An emergency stop beside a robot has to be at hand height, 800 to 900 mm above the floor, and this upright carries it. It stands on a foot plate whose top is 166 mm above the floor. Above it come a 5 mm head plate and a stop station 73 mm tall. A cable gland 22 mm across hangs from the station into the upright, and its 5 mm cable must leave near the foot, on the front. Two screw heads, 7.6 mm wide, lie under the head plate 27 mm in front of and behind the axis. Allow for a 300 N shove on the button from front or rear. Yearly number: 600.

The gland asks for more than 22 mm inside, and the screw heads allow at most 46 mm outside. Square tube 40 x 40 x 2 in S235 fits between, with 36 mm inside and 3 mm clear of each head. It also hides the cable.

Sawn to 615 mm, it brings the top of the button to 166 + 615 + 5 + 73 = 859 mm.

The cable leaves through a 10 mm hole in the front wall, 15 mm above the foot, with room for an insulating bush. This is also the weakest section. A shove of 300 N acts 674 mm above it and gives 202 N m, or about 70 MPa nominal across the hole. That is well below the steel's 235 MPa yield.

Square ends are easy to weld to flat plates, and the post is powder coated after that.

The model, in CadQuery:

```python
"""Stop post. z = 0 is its lower end, on the foot plate, 166 mm above the floor; the front looks to -Y."""

import cadquery as cq

POST = (40, 615, 2)
POST_OUTLET = (10, 15)  # for the stop's cable, in the front wall: diameter, height above the foot plate

width, thickness, wall = POST


def box_section(width, height, wall):
    outside = cq.Workplane("XY").rect(width, width).extrude(height).edges("|Z").fillet(2 * wall)
    inside = (
        cq.Workplane("XY")
        .rect(width - 2 * wall, width - 2 * wall)
        .extrude(height)
        .edges("|Z")
        .fillet(wall)
    )
    return outside.cut(inside)


# cable's outlet
post_outlet = (
    cq.Workplane("XZ", origin=(0, -width / 2, POST_OUTLET[1]))
    .circle(POST_OUTLET[0] / 2)
    .extrude(-(wall + 1))
)

result = box_section(width, thickness, wall).cut(post_outlet)
```
